Two neighbouring fingers of a prosthetic hand share one pull through a small balance lever, so that one can go on closing when the other is blocked. 52 levers a year.

Measure along the lever from the first finger's rod, where it hinges on a 2.5 mm pin. The second rod runs parallel, 21 mm away, and also has a 2.5 mm pin. As the lever tilts up to 33 degrees, this pin moves from 21 to 25.2 mm. Between them a 3 mm pin pulls the lever toward the wrist with up to 270 N. It wanders from 7.5 to 16.5 mm.

No pin may jam anywhere in that range. The lever works in gaps 2.2 mm wide, in the rods' forks and between the plates that carry the middle pin. Greased, inside the palm.

A lever that tilts between parallel rods changes its working length, so only one pin can have a round hole. I hinge it at the first rod with a 2.55 mm hole and give the other two pins slots.

The middle slot is 3.2 mm wide, with end centres at 7.2 and 16.9 mm. The outer one is 2.7 mm wide and runs from 20.9 to 25.5 mm. Both outlast the pins' travel.

The middle pin presses on the strip on the wrist side. I shift the outline by 0.5 mm so that this strip is 2.4 mm deep and the other 1.4 mm. Taken as a beam held at both ends, it sees 270 × 12.9 / 8 = 435 N mm, or about 230 MPa. Bending of the whole lever adds less; hard-rolled 301 carries both.

At 2 mm thick the lever has 0.2 mm of play in the gaps. It is cut by laser, slots included; only the hinge hole is reamed.

The model, in CadQuery:

```python
"""Pair rocker."""

import math
import cadquery as cq

FINGER_PITCH = 21
JOINT_PIN = 3
DRIVE_PIN = 2.5
PLAY = 0.05
LEVER_T = 2
MASTER_FLOAT, ROD_FLOAT = (7.2, 16.9), 4.5  # the slots outlast the pins' travel, so no pin meets a slot's end


def polar(centre, radius, angle):
    a = math.radians(angle)
    return (centre[0] + radius * math.cos(a), centre[1] + radius * math.sin(a))


def heading(a, b):
    return math.degrees(math.atan2(b[1] - a[1], b[0] - a[0]))


def strap(*eyes):
    """An outline of round eyes ((x, y), radius), each joined to the next by their common tangents."""
    loop = eyes + eyes[-2:0:-1]  # counterclockwise: out along one side, back along the other
    normals = []
    for (a, r), (b, q) in zip(loop, loop[1:] + loop[:1]):
        spread = math.degrees(math.acos((r - q) / math.dist(a, b)))
        normals.append(heading(a, b) - spread)

    side = cq.Workplane("XY").moveTo(*polar(*loop[0], normals[0]))
    for i in range(1, len(loop) + 1):
        at, radius = loop[i % len(loop)]
        arrive, leave = normals[i - 1], normals[i % len(loop)]
        turn = (leave - arrive + 180) % 360 - 180
        middle = arrive + turn / 2
        if turn > 0:
            side = side.lineTo(*polar(at, radius, arrive)).threePointArc(
                polar(at, radius, middle), polar(at, radius, leave)
            )
        else:  # an inward bend: the two tangents meet in a corner
            side = side.lineTo(*polar(at, radius / math.cos(math.radians(turn / 2)), middle))
    return side.close()


def slot(start, end, width):
    """A cutter for a slot along x, between the centres of its round ends."""
    return (
        cq.Workplane("XY")
        .center((start + end) / 2, 0)
        .slot2D(end - start + width, width)
        .extrude(LEVER_T)
    )


def pair_rocker():
    """Hinged on the first rod, at the origin; the middle pin and the second rod's pin run in slots. The wrist is toward -y."""
    (near, far), end = MASTER_FLOAT, FINGER_PITCH + ROD_FLOAT
    return (
        strap(((0, 0), 2.8), ((near, -0.5), 3.5), ((far, -0.5), 3.5), ((FINGER_PITCH + 1, 0), 2.8), ((end, 0), 2.6))
        .extrude(LEVER_T)
        .cut(slot(near, far, JOINT_PIN + 0.2))
        .cut(slot(FINGER_PITCH - 0.1, end, DRIVE_PIN + 0.2))
        .cut(cq.Workplane("XY").circle((DRIVE_PIN + PLAY) / 2).extrude(LEVER_T))
    )


result = pair_rocker()
```
